A depth camera in a hotel robot's front looks down at the floor through an opening in its plastic housing. This part closes the opening.

- Opening: 102 x 40 mm, with corners of radius 6, in a slightly curved wall 3 thick.
- Inside, the housing's floor is only 1 mm below the opening. There is more room above and at the sides.
- The camera is 98 wide and looks 45 degrees down, with its lenses within 40 of the middle. The middle of its front is about 11 behind the wall's outer face, but its upper edge only about 4, inside the opening.
- Outside, the surface should be flush, so that cloths don't catch.
- A finger may push it, and it must not fall inward or outward.
- Cleaning sprays.
- The picture must not be distorted.
- One per robot, so 2,000 a year.

Distortion comes from uneven thickness, so the part that the camera looks through is an even 1.5 mm that follows the wall's curve. It is injection moulded in clear PC, which stands a knock, in a polished tool.

A pane 1.5 thick can't be flush outside and also reach the back of a 3 mm wall. So it is a shallow tray: the face sits in the opening with about 0.15 clearance all round, and a rim runs back through the wall to a lap 1.2 thick. The clear field inside the rim is 98.8 x 36.7, so the camera's upper edge can reach into the tray.

The lap is bonded behind the wall. It reaches 2.5 past the opening at the top and sides, so a pull can't draw the pane out. Below, the housing's floor leaves room for less than 1 mm, and the lap is trimmed to that. The bond keeps the pane from being pushed in.

The gate is on the lap's upper edge, hidden behind the wall and away from the camera's view.

Straight sides would drag in the polished tool, so the rim's have 1 degree of draft: outside, the rim narrows toward the face, and inside, it opens toward the lap. Over 3 mm that is 0.05 a side, so the gap round the rim grows from about 0.1 at the wall's back to 0.15 at the face.

CAD program (build123d, mm):

```python
"""Pod pane. Clear pane over the depth camera, flush outside, with a lap that is bonded behind the wall.

Drawn in its place in the robot: z is the height above the floor, and the middle of the wall's outer face is at y = -188.
"""

import math
from functools import cache
from build123d import *

WALL = 3  # the large moulded covers
GAP = 2
DRAFT = 1
SIDES = (1, -1)  # the robot faces -y, so its left is +x
SQUARE_PLAN = (197, 188, 133, 124, 58)
HALF_W, HALF_D = SQUARE_PLAN[:2]
FLARE_Z = 622  # the body is square from here up
POD_HALF, POD_Z, POD_BACK = 58, 808, -144  # the camera's housing, with half the GAP round it
NOTCH_HALF = 51
WINDOW_H, WINDOW_Z, PANE_T = 40, 832.5, 1.5
REAR = (0, 1, 0)
CUT, KEEP = Mode.SUBTRACT, Mode.INTERSECT


def sin(a):
    return math.sin(math.radians(a))


def cos(a):
    return math.cos(math.radians(a))


def plan(sizes, inset=0):
    """A level section of the body: four cambered sides and four corners, all tangent."""
    a, b, cx, cy, r = sizes
    side, end = (((p - c) ** 2 + d**2 - r**2) / (2 * (p - c - r)) - r for p, c, d in ((a, cx, cy), (b, cy, cx)))
    first, last = math.degrees(math.asin(cy / side)), math.degrees(math.acos(cx / end))
    p, m, q = ((cx + (r - inset) * cos(t), cy + (r - inset) * sin(t)) for t in (first, (first + last) / 2, last))
    with BuildSketch() as section:
        with BuildLine():
            for s in SIDES:
                ThreePointArc((s * p[0], -p[1]), (s * (a - inset), 0), (s * p[0], p[1]))
                ThreePointArc((-q[0], s * q[1]), (0, s * (b - inset)), (q[0], s * q[1]))
                for t in SIDES:
                    ThreePointArc(*[(s * x, t * y) for x, y in (p, m, q)])
        make_face()
    return section.sketch


@cache
def column(inset=0, z0=FLARE_Z, z1=1000):
    """The square part of the body, solid."""
    with BuildPart() as body:
        extrude(Pos(0, 0, z0) * plan(SQUARE_PLAN, inset), z1 - z0, dir=(0, 0, 1))
    return body.part


def pod_block(grow=0):
    with BuildPart() as block:
        with BuildSketch(Plane.XZ.offset(HALF_D + 2)):
            with Locations((0, POD_Z - grow)):
                RectangleRounded(2 * (POD_HALF + grow), 120, 9 + grow, align=(Align.CENTER, Align.MIN))
        extrude(amount=HALF_D + 2 + POD_BACK, dir=REAR, taper=-0.6)
    return block.part


def pod_opening(grow=0, draft=0):
    """The draft narrows it toward the face, from its full size 3 behind the wall."""
    with BuildPart() as way:
        with BuildSketch(Plane.XZ.offset(HALF_D - 6)):
            with Locations((0, WINDOW_Z)):
                RectangleRounded(2 * (NOTCH_HALF + grow), WINDOW_H + 2 * grow, 6 + grow)
        extrude(amount=10, taper=draft)
    return way.part


with BuildPart() as pane:
    add(pod_opening(2.5) & column(WALL))
    add(pod_block(-GAP / 2 - 2.7), mode=KEEP)
    add(pod_opening(-0.05, DRAFT) & column())  # the gap is about 0.1 at the wall's back, and 0.15 at the face
    add(column(WALL + 1.2), mode=CUT)
    add(pod_opening(-0.05 - PANE_T, DRAFT) & column(PANE_T), mode=CUT)

result = pane.part
```
